Gears with a 35 mm bore, 30 mm wide, are clamped from inside on the arbor of our honing machine. Design the expanding sleeve, 25 a year. A gear must slide on by hand, then be centred and drawn against the arbor's shoulder.

Distances count from that shoulder, along the axis.

- Arbor: a cone, 31 mm in diameter at the shoulder, that narrows by 6° per side to a 24 mm tail.
- Thrust ring: slides on the tail and drives the sleeve. When clamped, its face is at 32 mm, 34 mm outside and 29.2 mm inside. Behind this 2.8 mm lip its bore widens to 30.4 mm, to 5.2 mm from the face, so that it can also pull the sleeve off.
- Stroke 2 mm, force 9 kN toward the shoulder.

The spindle turns the gear with 30 N m, at peaks 60 N m. Honing oil with fine grit gets everywhere.

Pushed up the cone, the sleeve grows and takes the gear with it to the shoulder. At a friction of 0.1 it presses outward with 9 kN / (tan 11.7° + 0.1) = 29 kN and holds 29,000 × 0.1 × 0.0138 = 40 N m on the cone's mean radius. That covers the steady 30 N m but not the peaks of 60 N m: there it is 20 N m short, and the gear can slip. The thrust ring therefore needs 16 kN, which holds 71 N m by the same sum. The clamp cylinder, 25 cm² at 40 bar, gives 10 kN at most, and 9 kN after losses. Its designer is asked for one of 45 cm²: it gives 18 kN, and 16 kN after the same losses.

The 15 mm pull rod bears this force, with 255 MPa where the cross pin goes through it. The 8 mm pin does not: 8 kN at each end, on a lever of 10.25 mm, bend it with 82 N m, which is 1,630 MPa. The arbor's designer is asked for a hardened flat key in its place, 8 mm wide and 12 mm high along the axis, with round edges. It bends at 630 MPa. Its extra 4 mm lie to the rear, where the arbor's slot and bore, the thrust ring and the pull rod grow by as much. The sleeve keeps its shape, as the ring's face stays where it is. The peaks are then to be tested.

It is turned from 42CrMo4 and spring hardened. Cone and seat are ground in one holding, so the gear runs true. The free size is 34.92 mm; the drawn 35 mm is its gripping size.

- **Slits:** six from each end, 1 mm wide and 30 mm deep in a 36 mm length, cut by wire. Slit from one end only, it would open like a funnel.
- **Seat:** 29 mm long, nearly the gear's full width. It stops 1 mm short of the shoulder, as reserve for larger bores.
- **Bead:** 30 mm across, behind a 28.8 mm neck. A 6° cone sticks once friction passes 0.105, so the ring's lip pulls here. The rear slits let the bead spring in by the 0.8 mm that the lip demands.

The part in CadQuery (millimetres):

```python
"""Collet. A sleeve slit in turn from both ends, so that it opens evenly along the bore.

It is drawn as it grips, and made at 34.92 mm, to which it springs back when it is drawn off the cone.
The axis is x, and the arbor's shoulder lies at x = 327, which is GEAR_X[0]."""

from math import radians, tan
import cadquery as cq

HEADSTOCK_X = -190
GEAR_BORE = 35
CONE_D = 31
CONE_ANGLE = 6
ARBOR_TAIL = 24
COLLET_X = (328, 364)
COLLET_SLITS = 6
COLLET_SLIT = (1, 30)
COLLET_NECK_R = 14.4
COLLET_BEAD = (0.6, 2)
THRUST_RING_X = (359, 379)
THRUST_RING_R = 17
GEAR_W = 30
HEAD_X = 152


def both(half, middle=0):
    return middle - half, middle + half


GEAR_X = both(GEAR_W / 2, HEAD_X - HEADSTOCK_X)


def collet_cone(size):
    """Both ends of the cone in a collet that stands at this size."""
    return [((CONE_D + size - GEAR_BORE) / 2 - (x - GEAR_X[0]) * tan(radians(CONE_ANGLE)), x) for x in (COLLET_X[0], GEAR_X[1] + 1)]


size = GEAR_BORE

(low, high), (bead, bead_l), (wide, deep), shoulder = COLLET_X, COLLET_BEAD, COLLET_SLIT, THRUST_RING_X[0]
(mouth_r, mouth_x), (throat_r, throat_x) = collet_cone(size)
chamfer = 0.3

collet = (
    cq.Workplane("XZ")
    .polyline([
        (mouth_x, mouth_r),
        (low, size / 2 - chamfer),
        (low + chamfer, size / 2),
        (GEAR_X[1], size / 2),
        (shoulder, THRUST_RING_R),
        (shoulder, COLLET_NECK_R),
        (high - bead_l, COLLET_NECK_R),
        (high - bead_l, COLLET_NECK_R + bead),
        (high - bead, COLLET_NECK_R + bead),
        (high, COLLET_NECK_R),
        (high, throat_r + chamfer),
        (high - chamfer, throat_r),
        (throat_x, throat_r),
    ])
    .close()
    .revolve(360, (0, 0, 0), (1, 0, 0))
)

for end, way, start in ((low, 1, 0), (high, -1, 180 / COLLET_SLITS)):
    slits = (
        cq.Workplane("YZ", origin=(end, 0, 0))
        .polarArray(ARBOR_TAIL / 2 + 3, start, 360, COLLET_SLITS)
        .rect(10, wide)
        .extrude(way * deep)
    )
    collet = collet.cut(slits)

result = collet
```
